Inside the hollow lever of a hand hoist, a rocking pawl selects the direction of drive. This part holds its detent and stops its swing. Measure x from the pawl's pivot along the lever. The lever's two shells are 18 mm apart inside and must not be squeezed together when two M5 studs, at x 24 and 11 mm to each side, are tightened. A plunger slides along x, midway between the shells: it is 13 mm long over all, its shank is 7.8 mm thick, and its 12 mm head touches the pawl at x 8.8 to 10.3 mm. A spring of 7.5 mm outside diameter behind it needs 11.7 mm when the head is at 8.8 mm. The pawl must stop at 40 degrees each way, where its rounded back corner reaches x 13, 16.3 mm to one side, pushing with up to about 300 N. The room ends at x 41 mm and is 40 mm wide. We need 20,000 a year.

One solid block can do all three jobs. It is 18 mm high, so the shells clamp on it, with two 5.3 mm holes for the studs. Its flat front stands 13 mm from the pivot and is flat for 17.2 mm to each side, between its rounded corners, so the pawl's corner, 16.3 mm out, lands on it at 40 degrees on either side, with 0.9 mm to spare.

The plunger's bore is 8 mm wide and 20.5 mm deep. It ends 33.5 mm from the pivot, which is the plunger's 13 mm and the spring's 11.7 mm behind the head. A 3.5 mm wall, less the drill's point, closes it, and more than 4 mm stands between bore and stud holes.

Behind the studs the block narrows to 15 mm, since nothing there needs the width. The outline and the stud holes are the same through the whole height, so at 20,000 a year it is pressed and sintered from steel powder. Only the bore runs across the pressing, and it is drilled.

CAD program (CadQuery, mm):

```python
"""Spring seat. Spaces the shells, guides the plunger and stops the change pawl.

x runs along the lever from the hoist's shaft, so the pawl's pivot stands at x 42; the room between the shells runs from z 45 to 63.
"""

import cadquery as cq

SHEET = 2  # thickness of the lever's shells
LEVER_BACK = 43
LEVER_FACE = 65
PLUNGER_D = 8
SEAT_X = (55, 79)
SEAT_FLOOR = 75.5
STUDS = [(66, 11), (66, -11)]
LEVER_MID = (LEVER_BACK + LEVER_FACE) / 2


def mirrored(half):
    """An outline that is symmetric about x, from its upper half."""
    return [(x, -y) for x, y in half] + half[::-1]


LEVER_ROOM = (LEVER_BACK + SHEET, LEVER_FACE - SHEET)


def seat_blank():
    outline = mirrored([(SEAT_X[0], 19), (STUDS[0][0] + 4, 16), (SEAT_X[1], 7.5)])
    return (
        cq.Workplane("XY", origin=(0, 0, LEVER_ROOM[0]))
        .polyline(outline)
        .close()
        .extrude(LEVER_ROOM[1] - LEVER_ROOM[0])
        .edges("|Z")
        .fillet(1.5)
        .faces(">Z")
        .workplane(origin=(0, 0, 0))
        .pushPoints(STUDS)
        .hole(2 * 2.65)
    )


plunger_hole = (
    cq.Workplane("YZ", origin=(SEAT_X[0], 0, LEVER_MID))
    .circle(PLUNGER_D / 2)
    .extrude(SEAT_FLOOR - SEAT_X[0])
)

result = seat_blank().cut(plunger_hole)
```
